In a mobile robot each servo drive stands on edge beside a wheel motor. Design its holder. Datum: the chassis floor's top, z up; x 0 is the plane of the drive's back, and x runs outward.
- Drive: 126 long, 90 high, 36 thick, 0.62 kg. Its two M4 screws go in from its front at y ±69, z 54.
- Floor: M5 threads at x 18, y ±55.
- The motor hangs 17 mm inboard of the drive's back and swings up and down, so no hand or nut fits behind the holder.
- The drive must be replaceable with the holder in place.
- Two per robot, 600 a year; indoors, with braking at up to 1.7 m/s².

Since nobody can reach behind the holder, the drive's screws need threads in the sheet itself. That sets the thickness: 4 mm of steel gives an M4 almost six turns. The load of 0.62 kg would be content with less.

It is an angle, laser-cut from S235, bent once and zinc-plated. The web is 152 long and 99 high, so the drive's whole back lies flat on it. It takes 4 of the 17 mm beside the motor and leaves 13.

The foot turns outward, under the drive, because the floor's threads are there. The drive's lower edge is at z 9. The foot is 4 thick and a button head 2.75 high, so the drive passes over the screws with 2 mm to spare. The holder is screwed down first, and the drive can then come and go without touching it.

The model, in build123d:

```python
"""Drive bracket. The drive lies on its face at x = 0."""

from collections import namedtuple
from build123d import *

SIDES = (1, -1)  # toward +y, then toward -y
CLEARANCE, BASE_T = 25, 6
FLOOR = CLEARANCE + BASE_T
TAPPED_T = 4  # sheet that carries threads M4
Unit = namedtuple("Unit", "l w h holes")
DRIVE = Unit(126, 90, 36, 138)
DRIVE_Z = 85
DRIVE_FOOT = (18, 110)
CLEAR = {3: 3.4, 4: 4.5, 5: 5.5, 6: 6.6, 8: 9, 10: 11}
LOW = (Align.CENTER, Align.CENTER, Align.MIN)


def frame(at, z, x=None):
    return Plane(at, x_dir=x, z_dir=z).location


def rod(d, z0, z1, mode=Mode.ADD):
    """A cylinder on the z axis, at the current locations."""
    with Locations((0, 0, z0)):
        Cylinder(d / 2, z1 - z0, align=LOW, mode=mode)


def drilled(d, depth):
    rod(d, -depth, 0, Mode.SUBTRACT)


def bent_section(points, t, r):
    """The section of a bent strip: its one face runs through the points, and the metal lies to the left."""
    line = [Vector(*p) for p in points]
    ways = [(b - a).normalized() for a, b in zip(line, line[1:])]
    lefts = [Vector(-w.Y, w.X) for w in ways]
    mitres = [lefts[0], *((a + b) / (1 + a.dot(b)) for a, b in zip(lefts, lefts[1:])), lefts[-1]]
    back = [p + m * t for p, m in zip(line, mitres)]
    with BuildSketch() as section:
        Polygon(*[(p.X, p.Y) for p in line + back[::-1]], align=None)
        for k in range(1, len(line) - 1):
            inner, outer = (back[k], line[k]) if ways[k].dot(lefts[k - 1]) > 0 else (line[k], back[k])
            fillet(section.vertices().sort_by_distance(inner)[0], r)
            fillet(section.vertices().sort_by_distance(outer)[0], r + t)
    return section.sketch


DRIVE_HOLES = [frame((0, side * DRIVE.holes / 2, DRIVE_Z - FLOOR), (1, 0, 0)) for side in SIDES]

top = DRIVE_Z + DRIVE.w / 2 - FLOOR
with BuildPart() as bracket:
    extrude(Plane.XZ * bent_section([(-TAPPED_T, top), (-TAPPED_T, 0), (DRIVE_FOOT[0] + 9, 0)], TAPPED_T, TAPPED_T), amount=DRIVE.holes / 2 + 7, both=True)
    with Locations(*DRIVE_HOLES):
        drilled(4, TAPPED_T)
    with Locations(*[(DRIVE_FOOT[0], side * DRIVE_FOOT[1] / 2, TAPPED_T) for side in SIDES]):
        drilled(CLEAR[5], TAPPED_T)

result = bracket.part
```
